We need a cover for the electronics on top of a survey drone. It keeps off sun and dust, in dry weather up to 40 °C, and lets out the heat of a few watts.

Datum: the centre of a flat plate, angles from +x. Under the cover stand a 42 x 64 x 20 mm box at the centre, two of 26 x 34 x 20 at x = ±42, and one 51 wide, 34 long and 13 high at y = 82. The plate has M3 threads at radius 108, at 30, 150, 210 and 330 degrees.

Leads up to 2.5 mm thick come in along the plate at 0, 60, 120 and 300 degrees. On those lines and at 180 and 240 degrees, arm locks reach in to radius 128. Mast feet, 48 x 14, stand at (0, -138) and (±54, 95), long side along x. Stay below 60 mm. We build 300 a year.

The cover sits in the sun, so it is moulded in ASA, with a 1.8 mm wall. At 300 a year a mould pays only if it stays simple, so the shape has to come out of two halves without slides.

A six-sided crown, 41 mm high, covers the middle boxes. Six lobes reach out to radius 122 between the arm lines. Four of them hold the screws, and the rear one covers the long box. The two mast feet beside that lobe stand just 60 mm apart. A lobe 60 mm wide at its foot would touch them both, and a slightly wide cover wouldn't sit down on the plate. So the lobes are 58.6 mm wide there (LOBE_W), which leaves 0.7 mm at each mast foot and 1.1 mm at each side of the long box.

Each crown face has three vents, 3.4 mm wide and 16 high. The face leans 12 degrees, so it moves in by 3.4 mm over a vent's height. That is more than the wall, so the two mould halves can meet in the opening.

A 6 x 5 mm notch at the foot of each face can pass a lead. The screws sit in wells with a 2.4 mm floor, so short screws reach the plate.

The part in build123d (millimetres):

```python
"""Cover."""

import math
from build123d import *

SIX = range(6)
M3_CLEAR = 3.4
COVER_H, COVER_WALL, CROWN_R, CROWN_LEAN, COVER_FLAT = 41, 1.8, 80, 12, 50
LOBE_R, LOBE_W, LOBE_SLOPE = 122, 58.6, 24  # the rear lobe stands between two mast feet, 60 apart
BROW_Z, BROW_LEAN = 29.5, 52
VENT_W, VENT_PITCH, VENT_FROM, VENT_TO = 3.4, 6.4, 11, 27
COVER_SCREW_R, COVER_SCREW_AT, WELL_FLOOR = 108, (30, 150, 210, 330), 2.4
FOOT, HEAD = (Align.CENTER, Align.CENTER, Align.MIN), (Align.CENTER, Align.CENTER, Align.MAX)


def polar(r, angle, about=(0, 0)):
    return about[0] + r * math.cos(math.radians(angle)), about[1] + r * math.sin(math.radians(angle))


COVER_SCREWS = [polar(COVER_SCREW_R, a) for a in COVER_SCREW_AT]


def level(z):
    return Plane.XY.offset(z)


def drill(plane, spots, d, depth):
    """Holes into the plane; a negative depth goes the other way."""
    with Locations(plane), Locations(*spots):
        Cylinder(d / 2, abs(depth), align=HEAD if depth > 0 else FOOT, mode=Mode.SUBTRACT)


def facets(planes, wall):
    """The solid above z = 0 and behind all planes (point, outward normal), each moved in by wall."""
    with BuildPart() as solid:
        Box(4 * LOBE_R, 4 * LOBE_R, 2 * COVER_H, align=FOOT)
        for point, normal in planes:
            split(bisect_by=Plane(point, z_dir=normal).offset(-wall), keep=Keep.BOTTOM)
    return solid.part


def leaning(r, z, heading, lean):
    """A plane through radius r and height z that looks toward heading, leaning back from upright."""
    return (*polar(r, heading), z), (*polar(math.cos(math.radians(lean)), heading), math.sin(math.radians(lean)))


def cover_body(wall=0):
    """A six-sided crown with six bevelled lobes between the arm lines; the bevel runs on as a brow over the vents."""
    top, brow = ((0, 0, COVER_H), (0, 0, 1)), CROWN_R - BROW_Z * math.tan(math.radians(CROWN_LEAN))
    crown = facets([top, *(leaning(CROWN_R, 0, 60 * k, CROWN_LEAN) for k in SIX), *(leaning(COVER_FLAT, COVER_H, 30 + 60 * k, 90 - LOBE_SLOPE) for k in SIX),
                    *(leaning(CROWN_R - 6, 0, 30 + 60 * k, 1) for k in SIX), *(leaning(brow, BROW_Z, 60 * k, BROW_LEAN) for k in SIX)], wall)
    lobe = facets([top, leaning(COVER_FLAT, COVER_H, 0, 90 - LOBE_SLOPE), leaning(LOBE_R, 0, 0, 15), ((COVER_FLAT + 5 - 2 * wall, 0, 0), (-1, 0, 0)),
                   *(leaning(LOBE_W / 2, 0, side * 90, 4) for side in (-1, 1)), *(((LOBE_R, side * 17, 9), (0.45, side * 0.55, 0.85)) for side in (-1, 1))], wall)
    with BuildPart() as body:
        add(crown)
        with PolarLocations(0, 6, 30):
            add(lobe)
    return body.part


def cover_wells():
    with BuildPart() as wells:
        with Locations(*[(x, y, WELL_FLOOR) for x, y in COVER_SCREWS]):
            Cone(3.5, 4, 20, align=FOOT)
    return wells.part


room = cover_body(COVER_WALL)
with BuildPart() as cover:
    add(room)
    with Locations(*COVER_SCREWS):  # bosses round the screw wells
        Cone(5, 5.5, 20, align=FOOT, mode=Mode.SUBTRACT)
room = cover.part
with BuildPart() as cover:
    add(cover_body())
    add(room, mode=Mode.SUBTRACT)
    add(cover_wells(), mode=Mode.SUBTRACT)
    drill(level(WELL_FLOOR), COVER_SCREWS, M3_CLEAR, WELL_FLOOR)
    with PolarLocations(CROWN_R - 4, 6):
        with Locations(*[(0, i * VENT_PITCH, VENT_FROM) for i in (-1, 0, 1)]):  # three vents above each arm
            Box(12, VENT_W, VENT_TO - VENT_FROM, align=FOOT, mode=Mode.SUBTRACT)
        Box(12, 6, 5, align=FOOT, mode=Mode.SUBTRACT)  # notch for a mast's lead

result = cover.part
```
